- Main cross member of a travelling carriage, hung between two wheel trucks; 20 a year, indoors.
- Datum: beam centre, y along it, z up. Truck plates close its ends at y ±1,907 mm.
- Members 60 mm wide and 150 mm high, centred on z 0, meet its front at y ±1,035 and its rear at ±1,035 and 1,185. Room front to back: 120 mm.
- A moving M16 tie rod crosses from front to back at y 920, between z -1 and +43.
- Eight units hang on the front at z 0, by pairs of M8 screws at y 1,650 ±55, 1,300 ±115, 760 ±95, 480 ±80, 90 ±215, -215 ±55, -355 ±55 and -660 ±215.
- A cable arm is screwed to the rear at y 1,400, z ±50, with M8.
- Load: 3 kN down at each of y ±1,035, plus 2.2 kN spread. The wheels that carry it run at y ±2,080. Shaft bearings stand on the beam, so sag must stay under 4 mm.

Stiffness and threads settle this beam. A box tube 150 mm high and 100 mm wide matches the members that meet it. With 8 mm walls its second moment is about 10.7 million mm⁴. The two point loads then bend it 2.0 mm, the spread load 0.7 mm and the wheels' overhang 0.6 mm, 3.3 mm between its ends. The ends tilt with the truck plates and sink 0.5 mm below the wheels, so the sag is 3.8 mm in all, just under the 4 mm allowed. Stress is only about 31 MPa, so S235 is enough.

The 8 mm wall also gives every M8 screw one diameter of thread, so eighteen tapped holes replace nuts inside a closed tube.

The tie rod's axis rises and falls by 22 mm about z 21. A 70 mm hole centred there leaves about 5 mm around the rod. The tube is sawn to 3,814 mm, drilled and tapped in a jig, then welded and painted.

The part in CadQuery (millimetres):

```python
"""Rear beam."""

import math
import cadquery as cq

TRUCK_IN = 1907
FRAME_LOW = 2120
FRAME_H = 150
CROSS_W = 100
FRAME_MID = FRAME_LOW + FRAME_H / 2
ARM_Y = 1400
ARM_SCREWS = (-50, 50)  # the cable arm comes off to let in the shaft above the beam, with its bearings on it
LEVER_R = 200
LIFT_STROKE = 250
BEARING_PAD_T = 25
TIE_Y = 920  # where the tie rod crosses the beam
UCP210_HIGH = 57.2
LIFT_SHAFT_Z = FRAME_LOW - BEARING_PAD_T - UCP210_HIGH
HORN, JUNCTION_BOX, LIFT_VALVE, EJECTOR = (1650, 55), (1300, 115), (760, 95), (480, 80)
RESERVOIRS, GRIP_VALVES = {-1: (-660, 215), 1: (90, 215)}, {-1: (-355, 55), 1: (-215, 55)}  # the near and the far vacuum circuit
SIDES = (-1, 1)


def box_tube(w, h, wall):
    return {"w": w, "h": h, "wall": wall, "r": 1.5 * wall}


BEAM_UNITS = (HORN, JUNCTION_BOX, LIFT_VALVE, EJECTOR, *RESERVOIRS.values(), *GRIP_VALVES.values())
REAR_TUBE = box_tube(FRAME_H, CROSS_W, 8)


def make_rear_beam():
    w, h, wall, r = (REAR_TUBE[key] for key in ("w", "h", "wall", "r"))
    tie_z = LIFT_SHAFT_Z + (LEVER_R + math.sqrt(LEVER_R ** 2 - (LIFT_STROKE / 2) ** 2)) / 2

    bore = cq.Workplane("XY").box(h - 2 * wall, 2 * TRUCK_IN, w - 2 * wall).edges("|Y").fillet(r - wall)
    beam = cq.Workplane("XY").box(h, 2 * TRUCK_IN, w).edges("|Y").fillet(r).cut(bore)

    near = cq.Workplane("YZ", origin=(-CROSS_W / 2, 0, 0))
    far = cq.Workplane("YZ", origin=(CROSS_W / 2, 0, 0))
    tie_hole = near.center(TIE_Y, tie_z - FRAME_MID).circle(70 / 2).extrude(CROSS_W)
    unit_holes = (
        near.pushPoints([(y + side * half, 0) for y, half in BEAM_UNITS for side in SIDES])
        .circle(8 / 2)
        .extrude(wall)
    )
    arm_holes = far.pushPoints([(ARM_Y, z) for z in ARM_SCREWS]).circle(8 / 2).extrude(-wall)
    return beam.cut(tie_hole).cut(unit_holes).cut(arm_holes)


result = make_rear_beam()
```
